A driverless pallet stacker needs a cross wall low in its chassis, between the drive wheel and the lifting ram. It ties the two legs together and helps to carry the ram's foot.

Datum: z from the floor, y from the truck's middle, x rearward from the steering axis.
- Leg bars: inner faces at y ±134, from z 20 to 293 at this place. A deck's underside lies at z 293.
- The ram's foot plate, z 53 to 78, butts against the wall's rear face at x 210. It reaches back to x 316, and its ends are welded to the leg bars. The ram stands at x 281.5 and presses down with up to 30 kN.
- A hydraulic hose end reaches the ram's port at y 0, z 105. Its nut is 25.4 across corners, and is passed in through this wall.
- An M12 × 1 proximity switch looks rearward at y −90, z 145.
- A sensor lead passes at y 95, z 115, in a grommet for a 26 hole.
- The drive unit sweeps a radius of 155.
- Dry warehouse; 300 a year.

The wall is a tie and a shear panel with three openings, so a flat plate does the job. I cut it by laser from 10 mm S355, tap the switch's hole M12 × 1, tumble the edges and weld it in.

It is 268 wide, to fill the space between the bars, and runs from z 30 up to the deck. Its lower edge stays 10 above the bars' undersides, so the bars meet an uneven floor first.

If the wall alone took the ram's 30 kN, each end would pass 15 kN through 263 × 10 mm, or 6 MPa in shear. But the ram stands 76.5 mm behind the wall's middle, so a wall on its own would also be twisted by 2.3 kNm, half of it to each end, which makes about 130 MPa. The foot plate spares it that: its welds to the leg bars run from x 210 to 316, ahead of the ram and behind it. The thickness therefore serves welding and the switch's thread more than strength.

The hose window is 32 wide, which leaves 3 mm each side of the nut. It runs from z 88 to 150 with 12 mm corners. The lead's hole is 26. All three openings stay at least 25 mm from the welded ends.

The model, in build123d:

```python
"""Lower wall, drawn flat: x is the truck's y, y is the height z from the floor, and z runs rearward from the wall's front face at the truck's x 200."""

import math
from build123d import *

LEG_Y = 195
LEG_GAP = 72
LEG_T = 25
LEG_Z = (20, 78)
LEG_IN = LEG_Y - LEG_GAP / 2 - LEG_T
FLOOR_Z = 293
WALL_T = 10
LEAD_Y = 95
PORT_Z = 105
STROKE = 800
TIE_Z = (135, 235)
LOOP_HOLE = 26
MAST_SWITCHES = [(-90, TIE_Z[0] + 10), (-90, TIE_Z[1] + STROKE - 10)]  # y and z of the switches for the last 10 mm of the ram's stroke, down and up; only the first sits in this wall


def outline(*corners):
    """A face through corners (x, y) or (x, y, radius)."""
    points, edges, ends = [Vector(c[0], c[1]) for c in corners], [], []
    for k, (here, corner) in enumerate(zip(points, corners)):
        back, on = (points[k - 1] - here).normalized(), (points[(k + 1) % len(points)] - here).normalized()
        radius, half = corner[2] if len(corner) > 2 else 0, math.radians(back.get_angle(on)) / 2
        ends.append([here + way * (radius / math.tan(half)) for way in (back, on)])
        if radius:
            edges.append(Edge.make_three_point_arc(ends[k][0], here + (back + on).normalized() * (radius / math.sin(half) - radius), ends[k][1]))
    edges += [Edge.make_line(ends[k - 1][1], ends[k][0]) for k in range(len(ends))]
    return Face(Wire(edges))


def holes(d, places):
    with Locations(*places):
        Circle(d / 2, mode=Mode.SUBTRACT)


def window(x0, x1, y0, y1, radius):
    with Locations(((x0 + x1) / 2, (y0 + y1) / 2)):
        RectangleRounded(abs(x1 - x0), abs(y1 - y0), radius, mode=Mode.SUBTRACT)


def slab(x0, x1, y0, y1, radius=0):
    return outline((x0, y0, radius), (x1, y0, radius), (x1, y1, radius), (x0, y1, radius))


with BuildPart() as wall:
    with BuildSketch():
        add(slab(-LEG_IN, LEG_IN, LEG_Z[0] + 10, FLOOR_Z))
        window(-16, 16, PORT_Z - 17, PORT_Z + 45, 12)
        holes(12, MAST_SWITCHES[:1])
        holes(LOOP_HOLE, [(LEAD_Y, PORT_Z + 10)])
    extrude(amount=WALL_T)

result = wall.part
```
